A carriage on grooved rollers needs a running track along each side of an aluminium beam 1,000 mm long. This part is that track.

- The rollers' grooves are made for a 16 mm round. They touch it at 30° above and below its outward side.
- Worst load from one roller: 1,950 N inward, or 500 N vertically.
- The beam's seat grips a 16 mm round along its whole length, from the inner side. The shaft is pressed in sideways.
- At mid-length a 6 m6 pin, 30 mm long, must keep the shaft from creeping. The pin's hole in the beam ends 22 mm from the shaft's inner surface.
- Dusty hall, with oiled felts wiping the surface.
- 240 a year, in a shop that can't grind.

Each roller touches at two points, and more than 1 kN on each dents soft steel, so the shaft is hardened. It also has to be ground, which the shop can't do. Ready-ground bar, 16 h6, solves both: it is cut off with an abrasive wheel, faced to 1,000 mm and given 1 mm chamfers. Its skin is about 60 HRC, so the facing and chamfering take carbide or CBN inserts.

The only other feature is the pin's hole at mid-length. It lies on the inner side, away from both lines on which the rollers run. Of the pin's 30 mm, at most 22 fit in the beam, so at least 8 must enter the shaft. The pin sits 9 mm deep, which leaves 1 mm free at its far end. The hole is reamed 9.5 mm deep with a small lead-in, and the drill goes a little deeper to give the reamer room. Drill, countersink and reamer are solid carbide, as high-speed steel won't cut the hardened skin.

The part in build123d (millimetres):

```python
"""Guide shaft."""

import math
from build123d import *

DRILL_POINT = 140
LEAD_IN, REAM_ROOM = 0.5, 0.5
TRACK_L = 1000
SHAFT_D = 16
SHAFT_CHAMFER = 1
DOWEL_D = 6
DOWEL_IN = 9


def turned(profile):
    """A solid of revolution about z from corners (radius, z)."""
    with BuildPart() as part:
        with BuildSketch(Plane.XZ):
            Polygon(*profile, align=None)
        revolve(axis=Axis.Z)
    return part.part


def point_length(d):
    return d / 2 / math.tan(math.radians(DRILL_POINT / 2))


def reamed_hole(d, depth):
    """A blind reamed hole down from z = 0, with a lead-in; the drill goes a little deeper."""
    drill = round(d - 0.2, 1)
    return turned([(0, 0), (d / 2 + LEAD_IN, 0), (d / 2, -LEAD_IN), (d / 2, -depth), (drill / 2, -depth), (drill / 2, -depth - REAM_ROOM), (0, -depth - REAM_ROOM - point_length(drill))])


with BuildPart() as shaft:
    Cylinder(SHAFT_D / 2, TRACK_L)
    chamfer(shaft.edges().filter_by(GeomType.CIRCLE), SHAFT_CHAMFER)
    with Locations(Plane(origin=(-SHAFT_D / 2, 0, 0), z_dir=(-1, 0, 0))):  # dowel hole
        add(reamed_hole(DOWEL_D, DOWEL_IN + REAM_ROOM), mode=Mode.SUBTRACT)

result = shaft.part
```
